Cover of an electrophoresis tank that runs at 350 V. Lifting it must break both poles before a finger can get past its edge.

- Datum: tank centre, z = 0 on the rim, where the lid rests.
- Tank's rim: x ±131, y ±75.5, but only y ±66.5 for |x| < 46. Its end flanges: x ±145.5, y ±74.
- Keying posts: 9 mm, 19 high, at (±136, 46).
- Fixed contact pins: 4 mm, at (±113, 0), from z = 2 to z = 21, each on a hexagonal collar 7 across flats.
- Lead sockets, carried by the lid above the pins: M10 x 1 noses 6 long under a 16 mm head. The contact's mouth is at the nose's end.
- Clamp screws under the lid at (±92, ±40): tabs 12 wide that reach z = 7.3 at most.
- 10 mm cooling tubes pass out at z = -7, at y = -59 on the left and y = +59 on the right.
- Pulled off by hand with up to 30 N. Gels should be visible from above.
- Buffer splashes, 4 to 45 °C; 1,500 a year.

Safety sets the skirt. The sockets screw into bosses 9 high, so their mouths lie at z = 3 and the pins enter by 18 mm. A skirt 21 deep still overlaps the rim by 3 when the contacts part in a level lift.

Clear acrylic, injection moulded with a 3.5 mm wall, keeps the gels in view. The middle is raised to give 8.5 mm inside, which clears the screws' tabs by about 1. Around the sockets the top drops back to the low level in two bays, so the leads sit lower. The bosses are 16 mm, as wide as the sockets' heads, and their holes are moulded to core size and then tapped.

Post holes taper from 10.2 to 9.8 for easy entry. Both posts stand on one side of the middle, so a reversed lid won't go down. The tubes pass through slots 11.5 wide, open at the bottom, and the lid lifts straight off them. The skirt has 1° of draft.

The model, in FreeCAD:

```python
"""Lid."""

import math

import FreeCAD as App
import Part
from FreeCAD import Vector

TANK_RIM = (262, 151, 102, 44)
TANK_H, TANK_WALL = 253, 4
PANEL_DEPTH, PANEL_FLANK = 9, 5
POST_X = 136
POST_Y = 46
POST_D = 9
LID_PLAN, LID_TOP_PLAN = (300, 160, 96), (256, 132, 96)
LID_WALL, LID_SKIRT, LID_RISE = 3.5, 21, 8.5
BAY_X, BAY_R = 93, 28
BOSS_D, BOSS_H = 16, 9
SOCKET_THREAD = 10
SOCKET_PITCH = 1
COIL_SLOT, COIL_PLAY = 11.5, 1  # slot width, and further room above the tube
COIL_Y = 59
COIL_END_Z = 246
PLUG_X = 113


def facing(angle):
    return Vector(math.cos(math.radians(angle)), math.sin(math.radians(angle)), 0)


def rounded(x, y, radius, start, end):
    """A rounded corner: centre, radius (negative in a hollow), and the outward directions before and after it."""
    r = radius if end > start else -radius
    a, b = facing(start), facing(end)
    return Vector(x, y, 0) - (a + b) * (r / (1 + a.dot(b))), r, start, end


def plan(width, depth, panel, corner=6, bay=()):
    """The corners of a rounded rectangle with a recessed panel in the long sides and, if given, a bay in the ends."""
    x, y = width / 2, depth / 2
    flank = math.degrees(math.atan2(PANEL_DEPTH, PANEL_FLANK))
    half = [
        rounded(panel / 2 - PANEL_FLANK, PANEL_DEPTH - y, corner, -90, -90 - flank),
        rounded(panel / 2, -y, corner, -90 - flank, -90),
        rounded(x, -y, corner, -90, 0),
        *bay,
        rounded(x, y, corner, 0, 90),
        rounded(panel / 2, y, corner, 90, 90 + flank),
        rounded(panel / 2 - PANEL_FLANK, y - PANEL_DEPTH, corner, 90 + flank, 90),
    ]
    return half + [(c * -1, r, start + 180, end + 180) for c, r, start, end in half]


def outline(corners, inset, z):
    """The wire through the corners at height z, moved inward by the inset."""
    arcs = []
    for centre, r, start, end in corners:
        arcs.append([centre + facing(a) * (r - inset) + Vector(0, 0, z) for a in (start, (start + end) / 2, end)])
    edges = []
    for arc, following in zip(arcs, arcs[1:] + arcs[:1]):
        edges.append(Part.Arc(*arc).toShape())
        edges.append(Part.LineSegment(arc[2], following[0]).toShape())
    return Part.Wire(edges)


def tapered(corners, inset, z, height, angle):
    """A solid on the outline that narrows upward."""
    narrowing = height * math.tan(math.radians(angle))
    return Part.makeLoft([outline(corners, inset, z), outline(corners, inset + narrowing, z + height)], True, True)


def fillet_top(shape, z, radius):
    return shape.makeFillet(radius, [e for e in shape.Edges if e.CenterOfMass.z > z - 0.01])


def coil_slots(z, depth, length=30):
    """Two round-ended slots for the coil's ends; they open downward."""
    r = COIL_SLOT / 2
    x = TANK_RIM[0] / 2 - 2 * TANK_WALL
    left, right = Vector(x, COIL_Y - r, z), Vector(x, COIL_Y + r, z)
    arc = Part.Arc(left, Vector(x, COIL_Y, z + r), right).toShape()
    sides = Part.makePolygon([
        right,
        Vector(x, COIL_Y + r + 0.4, z - depth),
        Vector(x, COIL_Y - r - 0.4, z - depth),
        left,
    ])
    slot = Part.Face(Part.Wire([arc] + sides.Edges)).extrude(Vector(length, 0, 0))
    return [slot, slot.rotated(Vector(0, 0, 0), Vector(0, 0, 1), 180)]


def lid_form(inset):
    """The lid's outside, or with an inset its inside; z = 0 lies on the tank's rim."""
    ledge = LID_WALL - inset
    skirt = tapered(plan(*LID_PLAN, corner=5), inset, -LID_SKIRT, LID_SKIRT + ledge, 1)
    skirt = fillet_top(skirt, ledge, 0.5 if inset else 2.5)
    # terminal bays
    bay = [
        rounded(LID_TOP_PLAN[0] / 2, -BAY_R, 5, 0, 90),
        (Vector(BAY_X + BAY_R, 0, 0), -BAY_R, 90, -90),
        rounded(LID_TOP_PLAN[0] / 2, BAY_R, 5, -90, 0),
    ]
    top = tapered(plan(*LID_TOP_PLAN, bay=bay), inset, ledge, LID_RISE, 5)
    form = skirt.fuse(top).removeSplitter()
    return fillet_top(form, ledge + LID_RISE, 1 if inset else 3.5)


def lid_room():
    """The inside, with the slots for the coil and the holes for posts and sockets."""
    parts = coil_slots(COIL_END_Z + COIL_PLAY - TANK_H, LID_SKIRT)
    for side in (1, -1):
        parts.append(Part.makeCone(POST_D / 2 + 0.6, POST_D / 2 + 0.4, LID_WALL, Vector(side * POST_X, POST_Y, 0)))
        core = (SOCKET_THREAD - SOCKET_PITCH) / 2
        parts.append(Part.makeCone(core, core - 0.1, BOSS_H, Vector(side * PLUG_X, 0, 0)))
    return lid_form(LID_WALL).multiFuse(parts).removeSplitter()


def lid_moulding():
    bosses = [Part.makeCone(BOSS_D / 2 + 0.3, BOSS_D / 2, BOSS_H, Vector(x, 0, 0)) for x in (-PLUG_X, PLUG_X)]
    return lid_form(0).multiFuse(bosses).removeSplitter().cut(lid_room())


lid = lid_moulding()
for x in (-PLUG_X, PLUG_X):
    lid = lid.cut(Part.makeCylinder(SOCKET_THREAD / 2, 2 * LID_SKIRT, Vector(x, 0, -LID_SKIRT)))

result = lid.removeSplitter()
Part.show(result)
```
